This is the hinge pin of a robot's tilting wrist. Positions are from the wrist's middle, along the pin.

- A block 87.8 mm wide with a 15.03 mm bore carries the tool and turns together with the pin. At its middle an M6 thread enters the bore from the side.
- A 1 mm ring lies on each side of the block.
- Two 6002 bearings (15 mm bore, 9 mm wide) sit from 45 to 54 mm on either side, in pockets whose floors are at 55 mm.

An air cylinder and the swinging load press on the block; each end of the pin takes up to 2.7 kN. The wrist turns 90 degrees and back on every shot and stops hard. The pin must neither creep sideways nor turn in the block. 100 a year.

A plain round pin through everything keeps both bearings on one axis.

- **Diameter:** 15.01 mm, a light press in the bearings' inner rings, yet it still slides through the block's 15.03 mm bore.
- **Length:** 108 mm, flush with the bearings' outer faces and 1 mm short of each pocket's floor.
- **Flat:** 16 mm long and 1 mm deep at the middle. A set screw in the block's thread bears on it, so the pin turns with the block and cannot creep out.

The load passes from the block's edge to the bearing's middle, a lever of only 5.6 mm: 2,700 N x 5.6 mm = 15 N m, or 46 MPa in bending.

Bright C45 bar is faced and chamfered on the lathe and the flat milled. Then the pin is hardened to 45 HRC, against fretting under the hard stops, and ground to size.

CAD program (FreeCAD, mm):

```python
"""Pivot pin."""

import FreeCAD as App
import Part
from FreeCAD import Vector

BEARINGS = {6001: (12, 17.1, 28, 8), 6002: (15, 20.4, 32, 9), 6204: (20, 28.6, 47, 14)}  # bore, inner ring, outside, width
LEAD_IN = 0.5
JOURNAL = 0.01
PIVOT_L = 108
PIVOT_FLAT = (16, 1)

d = BEARINGS[6002][0]
part = Part.makeCylinder((d + JOURNAL) / 2, PIVOT_L, Vector(0, 0, -PIVOT_L / 2))
part = part.makeChamfer(LEAD_IN, [e for e in part.Edges if isinstance(e.Curve, Part.Circle)])

flat = Part.makeBox(
    d / 2 + PIVOT_FLAT[1], d, PIVOT_FLAT[0],
    Vector(d / 2 - PIVOT_FLAT[1], -d / 2, -PIVOT_FLAT[0] / 2),
)
part = part.cut(flat)  # the set screw bears here

result = part
Part.show(result)
```
